We need a door for a service window in the side of a laboratory sampler's housing. Behind it is a cable clamp that technicians set at installation and rarely touch again.

The wall is flat, off-white ABS, 3.5 mm thick. Measured from the window's centre, the opening is 92 mm wide and 90 mm high with 12 mm corners. Four M3 threaded inserts, 3 mm long, sit flush in the wall at x = ±49, y = ±48 mm.

The door keeps fingers and splashes out; it needs no seal and carries nothing but a hand's push. It should look like part of the housing and come off with one hex key. Build rate: 300 a year.

A flat cover that lies on the outside of the wall does everything asked, so I add no frame and no hinge. At 300 a year it is cut from 2 mm off-white ABS sheet, which needs no mould and matches the housing in colour and in growth with heat.

It measures 112 x 110 mm and so overlaps the window by 10 mm on every side, enough to shed a splash without a seal. The corner radius is 7 mm, centred on the screws, which leaves an even 5.3 mm of material round each hole. The holes are 3.4 mm, so the door still fits when the inserts sit a little off their places. M3 x 6 screws pass 2 mm of door and use the insert's full length.

The model, in CadQuery:

```python
"""Service door."""

import cadquery as cq

CLEAR = {2.5: 2.9, 3: 3.4, 4: 4.5, 5: 5.5}  # clearance holes, ISO 273 medium
DOOR_SIZE = (112, 110)
DOOR_T = 2
DOOR_R = 7
DOOR_SCREWS = [(i * (DOOR_SIZE[0] / 2 - DOOR_R), j * (DOOR_SIZE[1] / 2 - DOOR_R)) for i in (-1, 1) for j in (-1, 1)]

door = (
    cq.Workplane("XY")
    .rect(*DOOR_SIZE)
    .extrude(DOOR_T)
    .edges("|Z")
    .fillet(DOOR_R)
    .cut(cq.Workplane("XY").pushPoints(DOOR_SCREWS).circle(CLEAR[3] / 2).extrude(DOOR_T))
)

result = door
```
